Two a year are needed of a cover for a robot's elbow, which closes its back, its sides and the end where the wires enter. Take the joint's axis as z: two blocks reach 40.5 mm from it to the back (-x) and sides, the upper one ending at z = 99 mm, with M3 threads in their sides at x = -15 and z = 6.5 and 81.5 mm, and 16 mm tubes leave toward +y at x = 0, z = 0 and 88 mm. Above z = 99 mm a 12 mm wire bundle comes in along the axis, a sensor's lead leaves at x = -26 mm and a gearbox begins at x = 25.5 mm; the cover has to come off with tubes and wires in place.

Tubes and wires both stay put, so every opening must face the way the cover slides on: toward +x. It comes off toward -x. The body is a U of 1.5 mm 5052 sheet, 84 mm wide, with two notches in one leg that clear the tubes by 0.75 mm.

The end is closed by a flap folded from the web, with its outer face at z = 108 mm. That leaves 7.5 mm of room over the upper block. The flap stops at x = 24 mm, 1.5 mm short of the gearbox. A window 32 mm wide runs from x = -30 mm out through its edge, so bundle and lead slip in from the side and nothing is unplugged.

The flap is 76 mm wide, narrower than the space between the legs, so it folds without touching them. The legs reach x = 36 mm. Three bends on a laser-cut blank make the part, and it is powder coated white.

The model, in build123d:

```python
"""Left elbow cover. The loom's window in its flap is open toward +x as well."""

from build123d import *

LIP_GAP = 1
TUBE = 16
SPAN = 88
CHEEK_HALF = 40.5
COVER_SCREW_X = -15
COVER_SCREW_Z = 6.5
COVER_T, COVER_R, COVER_NOTCH = 1.5, 1.5, 17.5
COVER_HALF = CHEEK_HALF + COVER_T
ELBOW_COVER, ELBOW_LEG, ELBOW_FLAP, ELBOW_WINDOW = (2, 108), 36, 24, (-30, 16)
EX, EY, EZ = Vector(1, 0, 0), Vector(0, 1, 0), Vector(0, 0, 1)
CUT = Mode.SUBTRACT


def both(half):
    return -half, half


def block(x, y, z, mode=Mode.ADD):
    """A box between three pairs of limits."""
    with Locations(tuple(sum(span) / 2 for span in (x, y, z))):
        Box(*(abs(b - a) for a, b in (x, y, z)), mode=mode)


def rod(d, at, way, length, mode=Mode.ADD):
    """A cylinder, or with CUT a flat-bottomed hole, from a point along a direction."""
    with Locations(Plane(at, z_dir=way)):
        Cylinder(d / 2, length, align=(Align.CENTER, Align.CENTER, Align.MIN), mode=mode)


def lip(plane, length, t, r, height):
    """A flange bent up by 90 degrees. The plane's origin is where the bend starts on the sheet's outer face, x points out of the sheet, y up, z along the bend."""
    with BuildSketch(plane) as section:
        with Locations((0, r + t)):
            Circle(r + t)
            Circle(r, mode=CUT)
        Rectangle(r + t, r + t, align=Align.MIN, mode=Mode.INTERSECT)
        with Locations((r, r + t)):
            Rectangle(t, height - r - t, align=Align.MIN)
    extrude(section.sketch, length / 2, both=True)


def bend_at(origin, out, up):
    return Plane(origin, x_dir=out, z_dir=out.cross(up))


COVER_SCREWS = [(COVER_SCREW_X, z) for z in (COVER_SCREW_Z, SPAN - COVER_SCREW_Z)]


def cover_notches(top):
    """Open toward +x round the two tubes, so that a cover slides off the assembled arm. Drawn in x and z; top: where the upper one ends."""
    r = COVER_NOTCH / 2
    with BuildSketch() as notches:
        for low, high in ((-SPAN / 2, r), (SPAN - r, top)):
            with Locations((SPAN / 2 - r, (low + high) / 2)):
                RectangleRounded(SPAN, high - low, TUBE / 2)
    return notches.sketch


ELBOW_NOTCH_TOP = SPAN + COVER_NOTCH / 2


def make_channel(ends, leg, notch_top):
    """A cover's U: the web lies toward -x, the legs lie on the ends of the cheeks, and the tubes come from +y."""
    flat_half = COVER_HALF - COVER_T - COVER_R
    with BuildPart() as cover:
        block((-COVER_HALF, -CHEEK_HALF), both(flat_half), ends)
        for side in (-1, 1):
            lip(bend_at((-COVER_HALF, side * flat_half, sum(ends) / 2), side * EY, EX), ends[1] - ends[0], COVER_T, COVER_R, COVER_HALF + leg)
        for x, z in COVER_SCREWS:
            rod(3.4, (x, -COVER_HALF, z), EY, 2 * COVER_HALF, CUT)
        extrude(Plane.XZ * cover_notches(notch_top), COVER_HALF, dir=EY, mode=CUT)
    return cover.part


ELBOW_WEB_END, ELBOW_FLAP_W = ELBOW_COVER[1] - COVER_T - COVER_R, 2 * (COVER_HALF - COVER_T - COVER_R - LIP_GAP)

with BuildPart() as cover:
    add(make_channel((ELBOW_COVER[0], ELBOW_WEB_END), ELBOW_LEG, ELBOW_NOTCH_TOP))
    lip(bend_at((-COVER_HALF, 0, ELBOW_WEB_END), EZ, EX), ELBOW_FLAP_W, COVER_T, COVER_R, COVER_HALF + ELBOW_FLAP)
    with BuildSketch(Plane.XY.offset(ELBOW_COVER[1])):
        with Locations((ELBOW_WINDOW[0], 0)):
            RectangleRounded(SPAN, 2 * ELBOW_WINDOW[1], 3, align=(Align.MIN, Align.CENTER))
    extrude(amount=-COVER_T, mode=CUT)

result = cover.part
```
